- Stiffens one side of a submersible's after deck under a thin plastic skin, so people can walk there.
- Datum: x aft from the cabin's vertical axis, y outboard from the deck's centre seam, mm.
- Supports: steel beams across the deck at x = 580, 970 and 1,395, each with M8 threads at y = 30 and 222. The screws also hold the skin.
- Flat room under the skin: x = 330 to 1,435, y = 0 to 245.
- Beneath: the painted steel pressure sphere, 17 mm under the skin at (350, 90) and falling away aft and outboard.
- Keep open: a 240 mm circle at (430, 0) for a lifting shackle and cables, and a 40 mm post at (900, 0).
- Load: 1,000 N from a foot anywhere on it.
- Flooded with sea water on every dive.
- Two a year, one port and one starboard.

The hard case is a foot at the forward end, which overhangs the first beam by 230 mm. There 1,000 N gives the plank alone 230 N m. Across the 217 mm left between the screw holes, 8 mm plate sees 99 MPa. The narrowed strip beside the shackle opening reaches about the same, roughly half the yield of 5052-H32.

Alone, the plank is strong enough there, but not stiff enough. Under that foot the overhang bends about 8 mm, and the plank's tilt over the first beam adds another 8 mm, while the sphere lies only 9 mm below the inner forward corner. Without a support there, the plank comes down on the pressure hull and chafes its paint. So a neoprene wedge of 50 x 80 mm and 60 Shore A is bonded to its underside at x = 350 to 400, y = 120 to 200. At a trial fit it is trimmed to fill the gap down to the sphere, about 11 mm at its thinnest corner and 41 mm at its thickest. On its 4,000 mm², 1,000 N is 0.25 MPa; at a modulus of about 4 MPa and a mean thickness of 25 mm, the wedge gives under 2 mm.

That alloy stands up to sea water and is lighter than steel, which matters high on a craft that must float upright. The plank is laser cut and painted.

It spans x = 350 to 1,412 and y = 3 to 240, so it rests on all three beams and stays on the flat of the skin. The holes are 10 mm for M8 screws, to allow for welded beams that stray a little. The post gets a half-round notch of 48 mm.

With no bends or countersinks, the same piece turned over serves the other side. The wedge is bonded to whichever face then lies down.

CAD program (build123d, mm):

```python
"""Aft deck plank."""

from build123d import *

CLEAR = {3: 3.4, 4: 4.5, 5: 5.5, 6: 6.6, 8: 9, 10: 11, 12: 13.5, 16: 17.5}
BUOY_X = -900
BUOY_POST_D = 40
DECK_WAY_X = -430
DECK_WAY_D = 240
DECK_BEAM_X, DECK_SCREW_Y = (580, 970, 1395), (30, 222)
DECK_X, DECK_Y, DECK_T = (350, 1412), (3, 240), 8  # the planks that the deck's skin lies on


def round_holes(points, d):
    with Locations(*[p[:2] for p in points]):
        Circle(d / 2, mode=Mode.SUBTRACT)


openings = [(DECK_WAY_X, DECK_WAY_D), (BUOY_X, BUOY_POST_D + 8)]

with BuildPart() as part:
    with BuildSketch():
        with Locations((sum(DECK_X) / 2, sum(DECK_Y) / 2)):
            RectangleRounded(DECK_X[1] - DECK_X[0], DECK_Y[1] - DECK_Y[0], 6)
        round_holes([(x, y) for x in DECK_BEAM_X for y in DECK_SCREW_Y], CLEAR[8] + 1)
        for x, d in openings:
            round_holes([(-x, 0)], d)
    extrude(amount=DECK_T)  # a neoprene wedge is bonded under x = 350 to 400, y = 120 to 200, and trimmed to the sphere on fitting

result = part.part
```
